This is the centre of a rover wheel. A 17 mm axle slides through it and drives it by a 5 mm spring pin across both, 13 mm inboard of the wheel's middle and 81° round from the first inboard spoke. Six spokes of 10 mm stainless tube, 60° apart, go alternately to the inboard and outboard end; they lean 35° from the wheel's plane, and their centre lines cross the axle's line 47.5 mm from the middle. At 47 mm either way the hub meets a ring that turns with it, 21 mm across inboard and 24 mm outboard, with standing rings close by. It carries 25 N m and 270 N in desert dust, and four are needed a year.

The spokes are stainless tube, so the hub is stainless 304 too and they weld straight on. It is turned from bar. The body is 24 mm across, which leaves a 3.5 mm wall round the axle. At 25 N m the pin presses on each side with 25 / 0.017 = 1470 N, or 84 MPa on that wall.

Each end flares to 35.5 mm. The flare's cone is 10 mm wide and stands square to the spokes, so a plain tube end meets it almost flat and needs no notch. Beyond the flare only a 21 mm land reaches out to 47 mm. The rest stops 2.5 mm short and clears the standing rings.

Welding six tubes pulls the bore out of true, so it is reamed to 17 mm afterwards. The pin's hole is drilled across in a jig.

CAD program (OpenSCAD, mm):

```openscad
// Hub. Flared at each end, square to the spokes that are welded there.

$fn = 96;

BEARING_6903 = [17, 21.2, 30, 7];  // bore, over the inner ring, outside, width
WHEEL_R = 150;
WHEEL_W = 90;
GRIP_T = 1;
TREAD_T = 3;
BAND_T = 1.5;
TREAD_R = WHEEL_R - GRIP_T;
BAND_R = TREAD_R - TREAD_T;
RIM_HOLES = 20;
RIM_ROW = 13;
SPOKE_TUBE = [10, 1];
SPOKE_ANGLE = 35;
RING_R = BAND_R - BAND_T - SPOKE_TUBE[0] / 2;
RING_Z = (WHEEL_W - SPOKE_TUBE[0]) / 2;
COPE_R = SPOKE_TUBE[0] / 2 + 0.1;
HUB_D = 24;
HUB_L = 94;
AXLE_D = 17;
AXLE_PIN = 5;

function polar(start, length, angle) = start + length * [cos(angle), sin(angle)];

RIM_HOLE_AT = [for (k = [0 : RIM_HOLES - 1]) [360 * (k + 0.5) / RIM_HOLES, RIM_ROW * (k % 2 == 0 ? 1 : -1)]];
PIN_ANGLE = RIM_HOLE_AT[4][0];  // in line with two opposite holes of the rim, through which the pin is driven in and out
PIN_Z = RIM_HOLE_AT[4][1];
SPOKE_END = polar([RING_R, RING_Z], -COPE_R, SPOKE_ANGLE);
HUB_FOOT = [HUB_D / 2, SPOKE_END[1] - SPOKE_TUBE[0] / 2 * cos(SPOKE_ANGLE)];
HUB_BRIM = polar(HUB_FOOT, SPOKE_TUBE[0], 90 - SPOKE_ANGLE);

r = AXLE_D / 2;
half = HUB_L / 2;
land = BEARING_6903[1] / 2 - 0.1;
end = [
    HUB_FOOT,
    HUB_BRIM,
    [HUB_BRIM[0], half - 3.5],
    [HUB_BRIM[0] - 1, half - 2.5],
    [land, half - 2.5],
    [land, half],
    [r + 0.4, half],
    [r, half - 0.4]
];

module cross_hole() {
    rotate([0, 0, PIN_ANGLE])
        translate([0, 0, PIN_Z])
            rotate([0, 90, 0])
                cylinder(d = AXLE_PIN, h = HUB_D + 2, center = true);
}

module hub() {
    difference() {
        rotate_extrude()
            polygon(concat(end, [for (i = [len(end) - 1 : -1 : 0]) [end[i][0], -end[i][1]]]));
        cross_hole();
    }
}

hub();
```
